- Holds a vertical cable conduit, 20 mm outside, midway between two steel posts.
- The posts are 50 mm square tubes with a 40 mm gap between them.
- The conduit must not chafe or rattle. It carries its own weight and now and then a tug of 200 N.
- Nothing may project beyond the posts' front or back faces.
- Foundry dust and warmth.
- Three in each machine: 180 a year.

A flat plate across the gap is enough here. It is cut by laser from 6 mm S235, 40 mm wide to fill the gap and 40 mm deep, so it ends 5 mm inside both faces of the 50 mm posts. That leaves a ledge for the weld.

The conduit would wear against a steel edge, so the hole is 25 mm and takes a standard rubber grommet made for 6 mm plate. Around the hole 7.5 mm of steel remains at the narrowest place, ample for a 200 N tug.

A screwed clip would be removable, but it adds screws and tapped holes. The conduit threads through from one end, so the eye can stay closed and is painted together with the posts.

The part in CadQuery (millimetres):

```python
"""Conduit eye."""

import cadquery as cq

POST = 50
UPRIGHT_Y = 45
EYE_L = 40
SWITCH_PLATE_T = 6
CLAMP_HOLE = 25

result = (
    cq.Workplane("XY")
    .rect(EYE_L, 2 * UPRIGHT_Y - POST)
    .circle(CLAMP_HOLE / 2)
    .extrude(SWITCH_PLATE_T)
)
```
